The bonnet houses a bellows and its drive screw, and mounts the valve in a panel. Heights are from its foot.

- Ring below: 21.1 mm across, with a 14.95 mm boss 1.6 mm high.
- Clamping nut, 316: presses down at 2.4 mm with 8 kN; bores 21.3 and 19.4 mm; top at 5.24 mm.
- Panel: rests on that nut, up to 9.7 mm thick, hole 19.6 mm; its nut is 3/4-20, 3.2 mm thick.
- Bellows and cup inside: 12.7 mm across. The cup's 118° shoulder starts at 36.7 mm.
- Drive screw, hardened, shut: journal 8.45 mm from 38.0 to 47.0 mm, thread 5/16-40 from 49.0 to 64.3 mm. It pushes up with 560 N and must be stopped after rising 4.13 mm. A 6-32 screw locks it.
- Scale barrel: 12.0 mm bore, lower end at 52.2 mm, 4-40 screw at 59.4 mm.
- Bushing: lands at 65.4 mm to end closing.

Baked at 315 °C with a 316 body. Build 3,000 a year.

The joint is baked, so the bonnet is 316 like the body and nut and expands with them. It is turned from bar.

The foot is 21.1 mm across and 2.4 mm thick. The nut bears on 54 mm² of it, at 8,000/54 = 148 MPa. The 3/4-20 thread runs up to 20 mm, enough for the thickest panel and its nut. Above that the tube is 16.7 mm, with a 13.5 mm bore that clears bellows and cup by 0.4 mm.

The bore ends in a 118° cone, placed to meet the cup after 4.13 mm. Then come an 8.5 mm throat for the journal and 13.5 mm of drive thread. Thread and throat are cut in one holding from below; spigot and top face are then turned true to them, since the top is the closing stop.

The lock screw sits at 44.9 mm, where the journal lies behind it at both ends of travel. A groove in the 11.95 mm spigot takes the barrel screw's burr, so the barrel still comes off.

The model, in OpenSCAD:

```openscad
// Bonnet.

$fn = 96;

PANEL_THREAD = 19.05;
DRIVE_THREAD = 7.94;  // 5/16-40 UNS
DRIVE_PITCH = 0.635;
LOCK_SCREW_D = 3.51;  // 6-32 x 5/32
TURNS = 6;
SPARE = 0.5;  // turns before the backstop, so that six remain wherever the zero is set
STROKE = (TURNS + SPARE) * DRIVE_PITCH;
PLAY = 0.05;  // off the shaft of a slip fit
EDGE = 0.3;  // broken edges
POINT = 118;  // the drill's point, which also forms the backstop
SLOPE = tan(90 - POINT / 2);
NECK_Z = 29.6;
RECESS = 0.4;
SEAT_Z = 9.7;
GASKET_T = 0.8;
CRUSH = 0.02;  // each narrow land of the gasket yields so far under the nut's 8 kN
FLANGE_D = 21.1;
RING_T = 1.6;
BOSS_D = 15;
BOSS_H = 1.6;
SLEEVE_L = 7.5;
LIP_T = 0.5;
BELLOWS_SHUT = 35.6;
STEM_FLANGE_T = 1.2;
HEAD_L = 5.3;
GROOVE_DOWN = 2.4;
LAND_L = 4;
LAND_GAP = 3.2;
PIN_UP = 2.5;
CUP_D = 12.7;
CUP_H = 8.1;
BONNET_D = 16.7;
PANEL_TO = 20.4;
SHOULDER = 52.2;
LOCK_AT = 44.9;
FOOT_T = 2.4;
FOOT_RELIEF_D = 17.3;
FOOT_RELIEF = 1.9;
BONNET_BORE = 13.5;
THROAT_D = 8.5;
THROAT_TO = 51.5;
BONNET_H = 65.4;
SPIGOT_D = 12;
SPIGOT_GROOVE_D = 10.8;
SPIGOT_GROOVE = 3.4;
BARREL_SCREW_AT = 7.2;
HANDLE_D = 25.9;
GASKET_Z = NECK_Z - RECESS;  // the floor of its recess
RING_Z = GASKET_Z + GASKET_T - 2 * CRUSH;
BONNET_Z = RING_Z + RING_T;
BELLOWS_Z = RING_Z - SLEEVE_L + LIP_T;
STEM_Z = SEAT_Z + LAND_GAP + LAND_L;
STEM_FLANGE = BELLOWS_Z + BELLOWS_SHUT - STEM_Z;
STEM_L = STEM_FLANGE + STEM_FLANGE_T + HEAD_L;
ACTUATOR_Z = STEM_Z + STEM_L - GROOVE_DOWN - PIN_UP;
BACKSTOP_APEX = ACTUATOR_Z + CUP_H + CUP_D / 2 * SLOPE + STROKE - BONNET_Z;
SPIGOT_GROOVE_Z = SHOULDER + BARREL_SCREW_AT - SPIGOT_GROOVE / 2;
SPIGOT_R = (SPIGOT_D - PLAY) / 2;
eps = 0.01;

BONNET = [
    [SPIGOT_R - EDGE, BONNET_H],
    [SPIGOT_R, BONNET_H - EDGE],
    [SPIGOT_R, SHOULDER],
    [BONNET_D / 2, SHOULDER],
    [BONNET_D / 2, PANEL_TO + 0.5],
    [PANEL_THREAD / 2, PANEL_TO - 0.5],
    [PANEL_THREAD / 2, FOOT_T + FOOT_RELIEF + 0.9],
    [FOOT_RELIEF_D / 2, FOOT_T + FOOT_RELIEF],
    [FOOT_RELIEF_D / 2, FOOT_T],
    [FLANGE_D / 2, FOOT_T],
    [FLANGE_D / 2, 0]
];
BONNET_MOUTH = [
    [BOSS_D / 2 + EDGE, -eps],
    [BOSS_D / 2 + EDGE, 0],
    [BOSS_D / 2, EDGE],
    [BOSS_D / 2, BOSS_H + 0.2],
    [BONNET_BORE / 2 + EDGE, BOSS_H + 0.2],
    [BONNET_BORE / 2, BOSS_H + 1]
];
THROAT = [
    [THROAT_D / 2 - 0.6, THROAT_TO + 0.8],
    [THROAT_D / 2, THROAT_TO],
    [THROAT_D / 2, BACKSTOP_APEX - THROAT_D / 2]
];

// The end of a hole, drilled upward, that the drill's point leaves.
function drilled(d, apex) = [[d / 2, apex - d / 2 * SLOPE], [0, apex]];

// Revolves an outline, closed to the axis at both ends, about the upright axis.
module turned(outline) {
    ends = [for (p = [outline[len(outline) - 1], outline[0]]) if (p[0] > 0) [0, p[1]]];
    rotate_extrude()
        polygon(concat(outline, ends));
}

module groove(root_d, z, width) {
    rotate_extrude()
        translate([root_d / 2, z])
            square([root_d, width]);
}

// Runs from the axis out through the front.
module cross_hole(d, z) {
    translate([0, 0, z])
        rotate([90, 0, 0])
            cylinder(d = d, h = HANDLE_D);
}

module bonnet() {
    difference() {
        turned(BONNET);
        turned(concat(BONNET_MOUTH, drilled(BONNET_BORE, BACKSTOP_APEX)));
        turned(THROAT);
        translate([0, 0, -eps])
            cylinder(d = DRIVE_THREAD, h = BONNET_H + 2 * eps);
        groove(SPIGOT_GROOVE_D, SPIGOT_GROOVE_Z, SPIGOT_GROOVE);  // keeps the barrel screw's burr under the fit
        cross_hole(LOCK_SCREW_D, LOCK_AT);
    }
}

bonnet();
```
